A scrubbing deck hangs from a robot's frame on two equal links, one above the other, so that it rises and sinks without tilting. Design the link.

- Two parallel 10 mm pins, 170.7 mm apart.
- At both pins the lugs' inner faces are 106 mm apart.
- Flanged polymer bushes run on the pins: 12 mm outside, with a 1 mm flange of 18 mm diameter against the lug. End play is 0.3 mm a side.
- The other link moves parallel to it, never closer than 65 mm between pin lines.
- Worst load: the deck's outer corner snags at full drive force. That puts 4.7 kN along one side of the link.
- Water and detergent from the brushes.
- Number needed: 3,000 a year.

The deck must not twist, so both sides of the link are one piece: a channel laser-cut and bent from 3 mm S235. It is 103.4 mm wide, which leaves room for the flanges and the end play.

Each side plate is 22 mm high at the eyes with a 12 mm hole, so 10 x 3 = 30 mm² carries the load. At 4.7 kN that is 157 MPa, under the 235 MPa yield.

The bushes are lined with PTFE on a stainless steel back, so that polymer still runs on the pins. In a 3 mm plate each bears on 10 x 3 = 30 mm², so it sees 157 MPa as well. Such bushes take about 250 MPa at rest, where solid polymer ones take only about 80 MPa, half of what they would see. They have a 10 mm bore, 12 mm outside and the 1 mm flange, and are ordered 4 mm long, to end flush with the plate's inner face.

The web joins the plates on one side of the pin line, with its outer face 19 mm from it. It starts 17 mm from one pin and stops 34 mm short of the other. The whole link is 30 mm high, well within the 65 mm.

The eyes are reamed after bending, so that the bushes line up. Tumbling and powder coat follow, with the eyes plugged for the coat, which would narrow them by over 0.1 mm. The bushes are pressed in last, with retaining compound that keeps water from between their stainless steel and the bare eyes. The model is the bare link, without the bushes or the coat.

CAD program (CadQuery, mm):

```python
"""Scrub link."""

import math
import cadquery as cq

SIDES = (1, -1)

HANGER_PINS = [(-72, 195), (-72, 265)]
TOWER_PINS = [(-240, 165), (-240, 235)]
FORK_W = 106
LINK_T = 3
LINK_EYE = 12  # for PTFE-lined bushes 10 x 12 x 4 with a stainless steel back
LINK_HALF = FORK_W / 2 - 1.3


def channel(half, height, radius):
    """A block between the pins with its two long top edges rounded."""
    return (
        cq.Workplane("XY", origin=(0, 17, 0))
        .box(2 * half, length - 34 - 17, height, centered=(True, False, False))
        .edges("|Y and >Z")
        .fillet(radius)
    )


length = math.dist(HANGER_PINS[0], TOWER_PINS[0])

half = LINK_HALF
link = channel(half, 19, 2 * LINK_T).cut(channel(half - LINK_T, 19 - LINK_T, LINK_T))
for side in SIDES:
    link = link.union(
        cq.Workplane("YZ", origin=(side * (half - LINK_T), 0, 0))
        .center(length / 2, 0)
        .slot2D(length + 22, 22)
        .extrude(side * LINK_T)
    )
link = link.cut(
    cq.Workplane("YZ")
    .pushPoints([(0, 0), (length, 0)])
    .circle(LINK_EYE / 2)
    .extrude(FORK_W, both=True)
)

result = link
```
